At the end of a gantry's telescopic boom this piece ties the moving rod to the wooden wrist block in front of it. Take the rod's axis as datum, seen from the wrist's side. The rod is 20 mm in diameter, with a 6.4 mm cross hole 8 mm from its end; a spring pin 6.35 mm thick and 32 mm long goes through it horizontally. The wrist block's rear face is 39 mm high and runs from 24 mm left of the axis to 52 mm right of it, with a socket that takes up to 4.8 mm of the rod's end. Screws go 18 mm into the block and must miss its servo pocket, which is open at the top and begins 7 mm inside that face; within their reach it spans from 6 mm left to 44 mm right of the axis and down to 5 mm below it. The actuator pushes or pulls with up to 200 N, and the wrist twists the rod with up to 1.9 N m. One a year, dry outdoor use.

The pin does the work, so the plate has to trap it. I use a 12 mm plywood strip, sawn to 76 x 38 mm, as long as the wrist block and 0.5 mm short of its face above and below, with a 20.2 mm hole for the rod.

A groove 6.4 mm wide and deep is routed in the face toward the wrist block, and the pin lies in it flush with that face. Once the block is screwed on, the pin can't get out: pushing, it bears on the block, and pulling, on the 5.6 mm of plywood behind it. It stands 6 mm out on each side of the rod, so 200 N gives 200 / (12 × 6.35) = 2.6 MPa. The groove's sides also stop the rod from turning.

The groove is 39 mm long, which leaves the pin some end room. Three countersunk 3 mm screws, placed above and below it, hold plate and block together.

The part in CadQuery (millimetres):

```python
"""Rod plate."""

import cadquery as cq

TIMBER = 38
EYE_D = 6.4
WRIST_PIN_GROOVE = 39
ROD_SEAT_D = 20.2
PLATE = 12
WRIST_LEFT = -24
WRIST_RIGHT = 52
CLEARANCE = {2.2: 2.4, 2.9: 3.2, 3: 3.4, 4: 4.5, 4.2: 4.5, 5: 5.5, 6: 6.6, 8: 8.4, 10: 10.5}

PLATE_SCREWS = ((20, -10), (40, -10), (-14, 10))

result = (
    cq.Workplane("XZ")
    .moveTo((WRIST_LEFT + WRIST_RIGHT) / 2, 0)
    .rect(WRIST_RIGHT - WRIST_LEFT, TIMBER)
    .moveTo(0, 0)
    .circle(ROD_SEAT_D / 2)
    .extrude(PLATE)
    # the pin through the rod's cross hole lies in this groove, against the wrist block
    .copyWorkplane(cq.Workplane("XZ", origin=(0, -PLATE, 0)))
    .slot2D(WRIST_PIN_GROOVE, EYE_D)
    .cutBlind(-EYE_D)
    .copyWorkplane(cq.Workplane("ZX"))
    .pushPoints([(z, x) for x, z in PLATE_SCREWS])
    .cskHole(CLEARANCE[3], 2 * 3, 90)
)
```
